Lower half of a pod that carries two driven wheels and hangs on a toy car's body by a ball neck.

Datum: middle of the axle line, on the joint; x to the nose, y along the axles, z up.

- Upper half: 5.4 mm bosses at (10.5, ±40), (−30.3, ±8.6), (−17.7, 0) reach z −1.2. 2.6 × 8 mm screws from below must reach z 5.
- Each side: 9 mm bush at y 50.6 to 53.5; 8 mm gear hub at y 7.1 to 9.3; motor 20 mm, 15 across flats, 25 long, axis x −10.8, face y 23.3; 2 mm gear pin at x −9.5, z −13.
- Neck: centre x −43.5, socket radius 18, level 4 mm pins to y ±14.6. Upright 4 mm pins, to z ±20, stay with the body as the pod tips. A lever 4.2 mm wide, underside z −3.8, presses down 200 N at x −24; its lug, x −29.1 to −25.2, reaches z −5.4.
- Wheels begin at y ±54.8. The floor is at z −42.5; the nose tips 40° down.
- A 9 mm clip on each axle, y 20.9 to 21.6, passes on a pull of 90 N on the wheel.
- A hexagonal lens or nozzle, 15 mm wide and 10 high, shows through the tip of the nose, centred on z 0. One pod of each car holds a water tank, x −13 to 20, underside z −18.
- Spilt water must drain.
- 200,000 a year.

Gears, motors and axles all lie across the pod, so the shell is split on the axle line and everything is laid in from above. It is injection moulded in ABS with 1.4 mm walls. Upright bulkheads and the end walls carry half-round seats for hubs, bushes and motors, and open slots for the gear pins.

The lever bears on a 2 mm rib: 200 N / (2 × 4.2 mm) = 24 MPa, below the yield of ABS. A second rib at x −30.3 locates it, and a screw stands on each side to keep the neck closed.

With the pod tipped by 40°, a square nose would come within 1 mm of the floor. The sloped underside leaves about 9 mm. The ball is 17.5 mm in radius with a grid of ribs. Three 2 mm drains empty the nose, and two low ribs can support a tank above them.

The nose's drains alone would leave 4 to 5 mm of water in each arm outside the bulkhead at y ±22.5, in the hollow of each end collar, and between the lever's two ribs. So each of these five places has a 2 mm drain of its own through the floor, at (0, ±24.5), (0, ±50.5) and (−27.2, 0).

The part in CadQuery (millimetres):

```python
"""Pod bottom."""

import math
import cadquery as cq

WALL = 1.4
RIB = 1.2
DRAFT, RIB_DRAFT = 1.5, 0.6
BLEND = 3                                    # edge radius of the pod's nose
PLAY = 0.2                                   # on the diameter of a moulded bearing
CLEAR_D, WELL_D = 2.9, 5.6
BOSS_D, WELL_BOSS_D, NEST, SEAT = 5.4, 8.2, 1.2, 3
AXLE_X = 95.5
NECK_X = 52                                  # centre of each ball neck; this and AXLE_X count from the car's middle
ARM = AXLE_X - NECK_X
BALL_R, BALL_RIB, BALL_BACK = 17.5, 1.5, 7
PIN_D = 2
JOURNAL_D = 9
MODULE = 0.5
SPREAD = 0.1
PINION_Z, BIG_Z, SMALL_Z, AXLE_GEAR_Z = 8, 44, 10, 54
GEAR_Y, MOTOR_Y, MOTOR_X = 9.3, 23.3, -10.8
GEAR_HUB_D = 8
CAN_D = 20
CAN_FLAT = 15
CAN_L = 25
POD_END, POD_COLLAR_R, POD_COLLAR_Y = 53.5, 22, 47.5
ARM_ROWS = [(10, 27, -24.3, 23), (49.5, 19, -21, 17)]      # y, front, back, height
ROUND_ARCH, FULL_ARCH = [0.12, (0.92, 0.36), (0.6, 0.8)], [0.03, (0.94, 0.53), (0.58, 0.9)]      # lean at the parting, then shares of width and height
NECK_W = 12.8
NOSE_W, NOSE_BACK, NOSE_TIP, NOSE_BOTTOM = 19.2, -25, 32.5, 27.2
SNOUT_W, SNOUT_H = 7.5, 5
POD_SCREWS = [(-17.7, 0), (10.5, 40), (10.5, -40), (-30.3, 8.6), (-30.3, -8.6)]      # the last two close the neck on the lever
DRAINS, DRAIN_D = [(-9, 0), (8, 0), (18, 0), (0, 24.5), (0, -24.5), (0, 50.5), (0, -50.5), (-27.2, 0)], 2      # in the nose, the arms, the end collars, and between the lever's ribs
LEVER_W = 4.2
LEVER_H = 7.6
LEVER_RIBS, LEVER_RIB_T = (-24, -30.3), 2
GIMBAL_R = 12
GIMBAL_PIN = 4
PITCH_PIN_END = 14.6
TANK_BOTTOM = -18


def sin(a):
    return math.sin(math.radians(a))


def cos(a):
    return math.cos(math.radians(a))


def tan(a):
    return math.tan(math.radians(a))


def polar(r, a):
    return r * cos(a), r * sin(a)


def bearing(p, q):
    return math.degrees(math.atan2(q[1] - p[1], q[0] - p[0]))


def centres(z1, z2):
    return MODULE * (z1 + z2) / 2 + SPREAD


COMPOUND_X = (centres(SMALL_Z, AXLE_GEAR_Z) ** 2 - centres(PINION_Z, BIG_Z) ** 2 + MOTOR_X ** 2) / (2 * MOTOR_X)
COMPOUND_Z = -math.sqrt(centres(SMALL_Z, AXLE_GEAR_Z) ** 2 - COMPOUND_X ** 2)


def post(x, y, tip, root, d, draft=RIB_DRAFT):
    """A boss or cored hole along Z: d at its tip, growing toward its root."""
    high, at, way = abs(root - tip), cq.Vector(x, y, tip), cq.Vector(0, 0, root - tip)
    if draft:
        return cq.Solid.makeCone(d / 2, d / 2 + high * tan(draft), high, at, way)
    return cq.Solid.makeCylinder(d / 2, high, at, way)


def rod(a, b, d):
    way = cq.Vector(b) - cq.Vector(a)
    return cq.Solid.makeCylinder(d / 2, way.Length, cq.Vector(a), way)


def grown(points, by):
    """A polygon with each side moved outward."""
    hand = math.copysign(1, sum(p[0] * q[1] - q[0] * p[1] for p, q in zip(points, points[1:] + points[:1])))
    out = []
    for before, p, after in zip(points[-1:] + points[:-1], points, points[1:] + points[:1]):
        m, n = polar(hand, bearing(before, p) - 90), polar(hand, bearing(p, after) - 90)
        f = by / (1 + m[0] * n[0] + m[1] * n[1])
        out.append((p[0] + f * (m[0] + n[0]), p[1] + f * (m[1] + n[1])))
    return out


def between(points, z, others, other_z):
    """The flat-sided solid between two outlines whose sides are parallel."""
    top, foot = [cq.Vector(*p, z) for p in points], [cq.Vector(*p, other_z) for p in others]
    sides = [(top[k - 1], top[k], foot[k], foot[k - 1]) for k in range(len(top))]
    faces = [cq.Face.makeFromWires(cq.Wire.makePolygon(corners, close=True)) for corners in (top, foot, *sides)]
    return cq.Solid.makeSolid(cq.Shell.makeShell(faces))


def pad(points, tip, root, draft=RIB_DRAFT):
    """A flat-sided pad or pocket along Z: the outline at its tip, growing toward its root."""
    return between(points, tip, grown(points, abs(root - tip) * tan(draft)), root)


def rib(x0, x1, y0, y1, tip, root, draft=RIB_DRAFT):
    return pad([(x0, y0), (x1, y0), (x1, y1), (x0, y1)], tip, root, draft)


def upper(body):
    return body.intersect(cq.Workplane().box(300, 300, 100, centered=(True, True, False)))


def faceted(facets, inset):
    """The convex half body above z = 0 that the facets bound, each through three points and mirrored in y, with blended edges."""
    stock = cq.Workplane(origin=(0, 0, -9)).box(240, 240, 80, centered=(True, True, False))
    for corners in facets:
        a, b, c = (cq.Vector(*p) for p in corners)
        normal = (b - a).cross(c - a).normalized()
        normal = normal * math.copysign(1, normal.dot(a))
        for m in (1, -1) if abs(normal.y) > 1e-6 else (1,):
            n = cq.Vector(normal.x, m * normal.y, normal.z)
            plane = cq.Plane(origin=n * (normal.dot(a) - BLEND), normal=n)
            stock = stock.cut(cq.Workplane(plane).rect(600, 600).extrude(300))
    hollow = stock.solids().val().shell([], BLEND - inset)
    skin = max(hollow.Shells(), key=lambda s: s.Area())
    return upper(cq.Workplane(obj=cq.Solid.makeSolid(skin)))


def along_y(p, q):
    """The facet across the body through two points (x, z) of its side view."""
    return (p[0], 0, p[1]), (q[0], 0, q[1]), (p[0], 1, p[1])


def upright(p, q):
    """The drafted facet on two points (x, y) of the parting."""
    lean = polar(10 * tan(DRAFT), bearing(p, q) + 90)
    way = -math.copysign(1, lean[0] * p[0] + lean[1] * p[1])
    return (*p, 0), (*q, 0), (p[0] + way * lean[0], p[1] + way * lean[1], 10)


def screw_wells(places, roof):
    """The mates of the screw bosses, and their nests, clearance holes and wells."""
    holes = [h for x, y in places for h in (post(x, y, NEST, -1, BOSS_D + PLAY), post(x, y, 0, SEAT, CLEAR_D, 0), post(x, y, SEAT, roof, WELL_D))]
    return [post(x, y, 0, roof, WELL_BOSS_D) for x, y in places], holes


def within(solids, skin):
    return [s for solid in solids for s in solid.intersect(skin.val()).Solids()]


def can_face(play=0.0):
    """The section of a 130 motor, flats facing X."""
    return cq.Sketch().circle((CAN_D + play) / 2).rect(CAN_FLAT + play, 2 * CAN_D, mode="i")


def oval(front, back, high, at, ahead=ROUND_ARCH, behind=FULL_ARCH):
    """Half a rounded section, with a crease at the parting."""
    points = [(front, 0), *[(u * front, v * high) for u, v in ahead[1:]], (0, high), *[(u * back, v * high) for u, v in behind[:0:-1]], (back, 0)]
    ways = [at.yDir - at.xDir * ahead[0], at.yDir * -1 - at.xDir * behind[0]]
    arch = cq.Edge.makeSpline([at.toWorldCoords(p) for p in points], tangents=ways)
    return cq.Wire.assembleEdges([arch, cq.Edge.makeLine(arch.endPoint(), arch.startPoint())])


def pod_arm(inset):
    sections = [oval(front - inset, back + inset, high - inset, cq.Plane.named("XZ", (0, y + (inset if y > 20 else 0), 0)))
                for y, front, back, high in ARM_ROWS]
    return cq.Solid.makeLoft(sections, True)


def nose_facets():
    plan = [(NOSE_BACK, 0), (NOSE_BACK, NOSE_W), (7, NOSE_W), (27.5, 14), (NOSE_TIP, 8), (NOSE_TIP, 0)]
    side = [(32.2, 11), (26.5, 21), (12, NOSE_BOTTOM), (-17, NOSE_BOTTOM), (-24.4, 18.5)]
    shoulders = [((4, 18.6, 22), (12, 9.5, NOSE_BOTTOM), (26.5, 8, 21))]
    return [*map(upright, plan, plan[1:]), *map(along_y, side, side[1:]), *shoulders]


def half_ball(r):
    return upper(cq.Workplane(origin=(-ARM, 0, 0)).sphere(r, direct=(-1, 0, 0)))


def pod_skin(inset):
    """Half a pod, solid, standing on its parting."""
    r, y = POD_COLLAR_R - inset, POD_COLLAR_Y + 1.2 * inset
    collar = (
        cq.Workplane("YZ")
        .polyline([(y, 0), (y - 1.5, 7 - r), (y, -r), (POD_END + 1, -r), (POD_END + 1, 0)])
        .close()
        .revolve(360, (0, 0), (1, 0))
    )
    arm = (
        cq.Workplane(obj=pod_arm(inset))
        .union(upper(collar))
        .intersect(rib(-40, 40, -5, POD_END - inset - 0.4, 38, 0))
    )
    waist = cq.Plane.named("YZ", (-ARM + 3, 0, 0))
    neck = cq.Solid.extrudeLinear(
        oval(NECK_W - inset, inset - NECK_W, 9.3 - inset, waist, behind=ROUND_ARCH), [], cq.Vector(ARM + NOSE_BACK + 2, 0, 0)
    )
    ball = half_ball(BALL_R - BALL_RIB - inset)
    return faceted(nose_facets(), inset).union(cq.Workplane().add(arm).add(arm.mirror("XZ")).add(neck).add(ball))


def ball_ribs():
    """The grid on the ball of the neck."""
    grid = [rib(-ARM - 20, -ARM + 13.5, y - 0.55, y + 0.55, BALL_R + 1, 0) for y in (-11.5, -7.5, -3.6, 3.6, 7.5, 11.5)]
    grid += [rib(-ARM + x - 0.55, -ARM + x + 0.55, -20, 20, BALL_R + 1, 0) for x in (3.6, 8)]
    return within(grid, half_ball(BALL_R))


def arm_panels():
    """The raised panel on the front of each arm."""
    panel = pad([(17.5, 27), (30, 27), (30, 45), (15, 45)], 25, 0, DRAFT).intersect(pod_arm(-0.6))
    return [panel, panel.mirror("XZ")]


def snout_outline(grow=0.0):
    return grown([(SNOUT_W, 0), (2, SNOUT_H), (-2, SNOUT_H), (-SNOUT_W, 0), (-2, -SNOUT_H), (2, -SNOUT_H)], grow)


def snout_hole():
    return cq.Workplane("YZ", origin=(NOSE_TIP - 5, 0, 0)).polyline(snout_outline(0.15)).close().extrude(7)


def pod_half():
    """Shell, seats and bulkheads of the pod's bottom, standing on the parting."""
    roof, step = 30, -6.4
    low = -COMPOUND_Z
    fittings, holes = screw_wells(POD_SCREWS, roof)
    seats = []
    for s in (1, -1):
        y_gear, y_face, y_tail = s * (GEAR_Y - 1.3), s * (MOTOR_Y - WALL / 2 - 0.1), s * (MOTOR_Y + CAN_L + 1.1)
        fittings += [rib(step + 0.1, 6.5, y_gear - 0.8, y_gear + 0.8, 0, roof),
                     rib(-12.6, step + 1.5, y_gear - 0.8, y_gear + 0.8, low, roof),
                     rib(-15.5, 5.5, y_face - 0.6, y_face + 0.6, 0, roof),
                     pad([(4.1, y_face), (5.3, y_face), (10.3, s * 38.2), (9.1, s * 38.2)], 0, roof),      # takes a pull on the wheel from the axle's clip
                     rib(-17.2, -4.4, y_tail - 0.7, y_tail + 0.7, 0, roof),
                     rib(-ARM - 3.6, -ARM + 3.6, s * (GIMBAL_R + 0.2), s * 17, 0, 17),
                     rib(-13, -6, s * 16.1, s * 17.5, low - 2, roof),
                     rib(-22, -5, s * 35, s * 36.4, 2, roof)]
        can = cq.Workplane("XZ", origin=(MOTOR_X, s * 33, 0)).placeSketch(can_face(0.1)).extrude(-s * 5)
        seats += [rod((0, s * 6, 0), (0, s * (GEAR_Y + 1), 0), GEAR_HUB_D + PLAY), rod((0, s * 20, 0), (0, s * 25, 0), 6.6),
                  rod((0, s * 50, 0), (0, s * 55, 0), JOURNAL_D + PLAY),
                  rod((MOTOR_X, s * 20, 0), (MOTOR_X, s * 25, 0), 6.04), rod((MOTOR_X, s * 47, 0), (MOTOR_X, s * 50.5, 0), 10.04),
                  rod((COMPOUND_X, s * 7.5, low), (COMPOUND_X, s * 10, low), PIN_D + 0.04),
                  rod((COMPOUND_X, s * 15, low), (COMPOUND_X, s * 19, low), PIN_D + 0.04),
                  rib(COMPOUND_X - 1.02, COMPOUND_X + 1.02, s * 15, s * 19, low, low - 2.5, 0),
                  can.val()]
    wide = NECK_W + 1
    fittings += [rib(x - LEVER_RIB_T / 2, x + LEVER_RIB_T / 2, -wide, wide, 0, roof) for x in LEVER_RIBS]
    seats += [rib(LEVER_RIBS[1] - 2, LEVER_RIBS[0] + 1.5, -LEVER_W / 2 - 0.03, LEVER_W / 2 + 0.03, LEVER_H / 2 + 0.02, -1, 0),
              rod((-ARM, -PITCH_PIN_END - 0.1, 0), (-ARM, PITCH_PIN_END + 0.1, 0), GIMBAL_PIN + PLAY)]
    slot_end = -ARM + 13.4
    rests = [rib(x - RIB / 2, x + RIB / 2, -3.5, 3.5, -TANK_BOTTOM, 30) for x in (-4, 12)]
    openings = [rib(-ARM - 30, -ARM - BALL_BACK, -25, 25, 0, 25, DRAFT), rib(-ARM - 20, slot_end, -2.3, 2.3, 9.6, 25), snout_hole().val()]
    return (
        pod_skin(0)
        .union(cq.Workplane().add(ball_ribs() + arm_panels()))
        .cut(pod_skin(WALL))
        .union(cq.Workplane().add(within(fittings + rests, pod_skin(WALL / 2))))
        .cut(cq.Workplane().add(seats + holes))
        .cut(cq.Workplane().add(openings))
    )


drains = [post(x, y, 0, NOSE_BOTTOM + 1, DRAIN_D, 0) for x, y in DRAINS]
shell = pod_half().cut(cq.Workplane().add(drains)).mirror("XY")

result = shell
```
